The ram of a nail machine slides in a box-shaped iron way. One side of the way needs an adjustable running strip that takes up the play. Datum: the front end of the way and its floor.

- Ram: hardened and ground steel, 64 mm high. It travels 90 mm, 763 times a minute, at up to 3.7 m/s.
- Gap between ram and way wall: 8.5 mm wide, 64 mm high, 185 mm long.
- Two M8 set screws come through the wall at mid height, 55 and 131 mm from the front.
- A cover is screwed down on the way and must not pinch the strip.
- The ram's friction must not carry the strip along.
- Side load: the connecting rod swings upright, so there is little. A 90 kN blow that is 0.05 mm off centre twists the ram with 4.5 N m.
- The ram brings oil with it.
- Production: 120 a year.

The strip has to slide well against hardened steel and wear before the ram does. CuSn12 bronze suits both. It is milled from bar, and its running face is scraped, which lets it bed to the ram and leaves hollows for oil.

At 8 mm thick it leaves 0.5 mm of the gap for adjustment. The two set screws push it toward the ram until the play is right. It runs the full 185 mm of the way, so the ram has a long guide against twisting.

The height is 63.95 mm in a 64 mm way. The 0.05 mm left over lets the cover seat on the iron, and the strip stays free to be moved.

Each screw's tip sits in a blind recess 8.2 mm wide and 2 mm deep. These two recesses hold the strip lengthwise against the ram's friction, with no further fastening, and 6 mm of bronze remain between tip and running face.

CAD program (CadQuery, mm):

```python
"""Ram gib. The way's front end lies at x = -175 and its floor at z = -32; the running face lies on y = 0."""

import cadquery as cq

PLAY = 0.05  # running fits
RAM_H = 64
GUIDE_X = (-175, 10)
GIB_T = 8
GIB_SCREWS_X = (-120, -44)

gib = cq.Workplane("XY", origin=(GUIDE_X[0], 0, -RAM_H / 2)).box(
    GUIDE_X[1] - GUIDE_X[0], GIB_T, RAM_H - PLAY, centered=False
)

# the screws' tips hold it lengthwise
screw_seats = (
    cq.Workplane("XZ", origin=(0, GIB_T, 0))
    .pushPoints([(x, 0) for x in GIB_SCREWS_X])
    .circle(8.2 / 2)
    .extrude(2)
)

result = gib.cut(screw_seats)
```
